This hood covers the plugs on a motor's side and leads a 6.8 mm cable out along it; from its middle, with x along the cable, it spans openings of 11 × 18 mm at x = 2 and 9 mm diameter at x = −16.7 and an earth screw at (−8.5, 8), with plugs up to 5 mm high. It sits on a gasket 1.2 mm thick when pressed, on a flat 35 mm wide, held by M2.5 screws at (11, ±11) and (−17, ±11) in 4 mm sleeves whose 6 mm rims bear 4.2 mm above the side, and may stand out 25 mm. The cable's middle lies 9.5 mm above the side, in a rubber grommet for a 9 mm notch in a 2 mm wall, and its clamp, with an 8.2 mm square neck 2.2 mm long between flanges at x = 18.4, must be held against a 100 N pull; 8,000 a year.

The cable arrives finished, with plugs, grommet and clamp on it, so nothing can be threaded through a hole. The notch is therefore open to the foot, and the block is simply set down over the cable. I mould it in PA6-GF30 V0, parted at the foot.

It is 48 × 32 mm at the foot and 15.8 mm high, with 2 mm walls, so it stands 17 mm out with the gasket. The inside is 15 mm high above the motor's side, enough for the plugs and the bend of their wires.

A rib across the inside forms a fork. It is 1.8 mm thick at its tip, fits the clamp's 2.2 mm groove, and its slot takes the square neck, so pull, push and twist all end in the block. Its strength at 100 N is to be tested.

The screws stand in wells open to the sides, on a 3 mm foot. That puts its top at 4.2 mm, right under the sleeves' rims.

CAD program (FreeCAD, mm):

```python
"""Outlet block, with x along the cable; z = 0 is its foot, 1.2 above the motor's side."""

import math
import FreeCAD as App
import Part
from FreeCAD import Vector


class Block:
    """An outlet block's sizes."""

    def __init__(self, length, foot, top, screws_x, screw_y):
        self.length = length
        self.foot, self.top = foot, top  # widths at foot and top
        self.screws_x, self.screw_y = screws_x, screw_y  # the screws stand in pairs


LEAD_IN, BREAK = 0.5, 0.3
POWER_BLOCK = Block(48, 32, 21.5, (11, -17), 11)
BLOCK_H, BLOCK_WALL, BLOCK_R, FOOT_R, MOULD_DRAFT = 15.8, 2, 1.5, 2.5, 1
BLOCK_FOOT, BLOCK_WELL_D, BLOCK_BOSS_D, BOSS_WEB_Y, BOSS_WEB_R = 3, 6.2, 9.4, 7.7, 0.8
ROOM_R, RIB_R = BLOCK_WALL / 2, BLOCK_WALL / 4  # inside corners: between the walls, and at the roots of bosses and fork
LIMITER_HOLE = 4.2
LEAD_H = 8.3
NOTCH_D = 9
NOTCH_TAPER = 3
CLAMP_NECK = 8.2
FORK_AT, FORK_T, FORK_TIP, FORK_PLAY = 3.5, 1.8, 3.8, 0.1  # its middle from the wall's inner face, and its tip above the foot

XZ = App.Placement(Vector(0, 0, 0), App.Rotation(Vector(1, 0, 0), 90))
YZ = App.Placement(Vector(0, 0, 0), App.Rotation(Vector(1, 1, 1), 120))


def polar(r, angle):
    return r * math.cos(math.radians(angle)), r * math.sin(math.radians(angle))


def outline(corners, plane=App.Placement()):
    """A face through corners (x, y) or (x, y, radius)."""
    points = [Vector(corner[0], corner[1], 0) for corner in corners]
    curves, ends = [], []
    for i, (x, y, *radius) in enumerate(corners):
        start = end = points[i]
        if radius:
            r = radius[0]
            back = (points[i - 1] - points[i]).normalize()
            ahead = (points[(i + 1) % len(points)] - points[i]).normalize()
            half = back.getAngle(ahead) / 2
            start = points[i] + back * (r / math.tan(half))
            end = points[i] + ahead * (r / math.tan(half))
            middle = points[i] + (back + ahead).normalize() * (r / math.sin(half) - r)
            curves.append(Part.Arc(start, middle, end))
        ends.append((start, end))
    for i in range(len(ends)):
        curves.append(Part.LineSegment(ends[i - 1][1], ends[i][0]))
    wire = Part.Wire(Part.sortEdges([curve.toShape() for curve in curves])[0])
    return Part.Face(wire.transformed(plane.toMatrix()))


def extrude_both(face, amount):
    """Extrude a face by an amount each way."""
    normal = face.normalAt(0, 0)
    return face.translated(normal * -amount).extrude(normal * (2 * amount))


def lean(height, draft):
    return height * math.tan(math.radians(draft))


def block_screws(block):
    return [(x, side * block.screw_y) for x in block.screws_x for side in (1, -1)]


def block_size(block, height, inset=0.0):
    """An outlet block's length and width at a height above its foot."""
    return block.length - 2 * lean(height, MOULD_DRAFT) - 2 * inset, block.foot + (block.top - block.foot) * height / BLOCK_H - 2.1 * inset


def block_section(block, height):
    x, y = (size / 2 for size in block_size(block, height))
    corners = [(-x, -y, FOOT_R), (x, -y, FOOT_R), (x, y, FOOT_R), (-x, y, FOOT_R)]
    return outline(corners, App.Placement(Vector(0, 0, height), App.Rotation())).OuterWire


def wall_at(block):
    """The inner face of the wall that the lead leaves by."""
    return block.length / 2 - BLOCK_WALL - lean(LEAD_H, MOULD_DRAFT)


def slot(x, y, r, z):
    """A slot that runs outward from a screw."""
    low, high = sorted((y, y + (10 if y > 0 else -10)))
    return Part.Wire([
        Part.Arc(Vector(x - r, low, z), Vector(x, low - r, z), Vector(x + r, low, z)).toShape(),
        Part.LineSegment(Vector(x + r, low, z), Vector(x + r, high, z)).toShape(),
        Part.Arc(Vector(x + r, high, z), Vector(x, high + r, z), Vector(x - r, high, z)).toShape(),
        Part.LineSegment(Vector(x - r, high, z), Vector(x - r, low, z)).toShape(),
    ])


def screw_well(x, y, width, z=0):
    """A slot from a screw outward, widening upward by the mould's draft."""
    top_r = width / 2 + lean(BLOCK_H, MOULD_DRAFT)
    return Part.makeLoft([slot(x, y, width / 2, z), slot(x, y, top_r, z + BLOCK_H)], True, True)


def arch(d, x):
    """Across the lead at x: round about the lead, and widening down to the block's foot."""
    (y, z), top = polar(d / 2, NOTCH_TAPER), Vector(x, 0, LEAD_H + d / 2)
    foot = y + lean(LEAD_H + z, NOTCH_TAPER)
    left, right = Vector(x, -y, LEAD_H + z), Vector(x, y, LEAD_H + z)
    sides = Part.makePolygon([left, Vector(x, -foot, 0), Vector(x, foot, 0), right])
    return Part.Face(Part.Wire([Part.Arc(right, top, left).toShape()] + sides.Edges))


def block_body(block):
    body = Part.makeLoft([block_section(block, 0), block_section(block, BLOCK_H)], True, True)
    return body.makeFillet(BLOCK_R, [e for e in body.Edges if e.CenterOfMass.z > BLOCK_H - 0.01])


def fork(block):
    """A rib across the block, with a slot for the clamp's square neck."""
    x = wall_at(block) - FORK_AT
    tip, root = FORK_T / 2, FORK_T / 2 + lean(BLOCK_H - FORK_TIP, MOULD_DRAFT / 2)
    floor, top = LEAD_H + CLAMP_NECK / 2 + FORK_PLAY, (CLAMP_NECK + FORK_PLAY) / 2
    mouth = top + lean(floor - FORK_TIP, MOULD_DRAFT / 2)
    half = [(top, floor), (mouth, FORK_TIP + LEAD_IN), (mouth + LEAD_IN, FORK_TIP)]
    rib = extrude_both(outline([(x - tip, FORK_TIP, BREAK), (x + tip, FORK_TIP, BREAK), (x + root, BLOCK_H), (x - root, BLOCK_H)], XZ), block.foot / 2)
    neck = extrude_both(outline(half + [(-y, z) for y, z in half[::-1]], YZ), FORK_T)
    return rib.cut(neck.translated(Vector(x, 0, 0)))


def web_section(block, x, z):
    """A boss at a height, with the web that joins it to the closed end."""
    grow = lean(z, MOULD_DRAFT)
    r, web_r = BLOCK_BOSS_D / 2 + grow, BOSS_WEB_R - grow
    end, side = -block.length / 2, block.foot / 2
    screw = Vector(x, block.screw_y, z)
    # the rounding between web and boss
    dy = BOSS_WEB_Y - BOSS_WEB_R - block.screw_y
    dx = -math.sqrt((BLOCK_BOSS_D / 2 + BOSS_WEB_R) ** 2 - dy ** 2)
    centre = screw + Vector(dx, dy, 0)
    out = Vector(dx, dy, 0).normalize()
    start = centre + Vector(0, web_r, 0)
    middle = centre + (Vector(0, 1, 0) - out).normalize() * web_r
    touch = screw + out * r
    right = screw + Vector(r, 0, 0)
    corner = Vector(end, BOSS_WEB_Y - grow, z)
    rest = Part.makePolygon([right, Vector(x + r, side, z), Vector(end, side, z), corner, start])
    return Part.Wire([
        Part.Arc(start, middle, touch).toShape(),
        Part.Arc(touch, screw - Vector(0, r, 0), right).toShape(),
    ] + rest.Edges)


def screw_bosses(block):
    """The walls round the screws' wells; a second pair stands so near the closed end that a web joins it to that wall."""
    bosses = [screw_well(block.screws_x[0], side * block.screw_y, BLOCK_BOSS_D) for side in (1, -1)]
    for x in block.screws_x[1:]:
        boss = Part.makeLoft([web_section(block, x, 0), web_section(block, x, BLOCK_H)], True, True)
        bosses += [boss, boss.mirror(Vector(0, 0, 0), Vector(0, 1, 0))]
    return Part.makeCompound(bosses)


def root_edges(shape, room, rib):
    """The edges above the foot where a rib meets the faces of the room."""
    skins = [Part.makeCompound(solid.Shells) for solid in (room, rib)]
    edges = []
    for e in shape.Edges:
        middle = Part.Vertex(e.valueAt((e.FirstParameter + e.LastParameter) / 2))
        if e.CenterOfMass.z > BREAK and all(skin.distToShape(middle)[0] < 0.005 for skin in skins):
            edges.append(e)
    return edges


def block_room(block):
    """The inside, and the notch for the grommet, which is open to the foot so that a finished lead drops in."""
    high = BLOCK_H - BLOCK_WALL
    (x0, y0), (x1, y1) = ([size / 2 for size in block_size(block, z, BLOCK_WALL)] for z in (0, high))
    across = extrude_both(outline([(-y0, 0), (y0, 0), (y1, high), (-y1, high)], YZ), block.length / 2)
    along = extrude_both(outline([(-x0, 0), (x0, 0), (x1, high), (-x1, high)], XZ), block.foot / 2)
    room = across.common(along).removeSplitter()
    room = room.makeFillet(ROOM_R, [e for e in room.Edges if e.CenterOfMass.z > BREAK])
    for rib in (screw_bosses(block), fork(block)):
        ribbed = room.cut(rib).removeSplitter()
        room = ribbed.makeFillet(RIB_R, root_edges(ribbed, room, rib))
    notch = arch(NOTCH_D, wall_at(block) - 1).extrude(Vector(2 * BLOCK_WALL, 0, 0))
    return room.fuse(notch).removeSplitter()


block = POWER_BLOCK

cover = block_body(block)
for x, y in block_screws(block):
    cover = cover.cut(screw_well(x, y, BLOCK_WELL_D, BLOCK_FOOT))
cover = cover.cut(block_room(block))
for x, y in block_screws(block):
    cover = cover.cut(Part.makeCylinder(LIMITER_HOLE / 2, BLOCK_FOOT, Vector(x, y, 0)))

result = cover.removeSplitter()
Part.show(result)
```
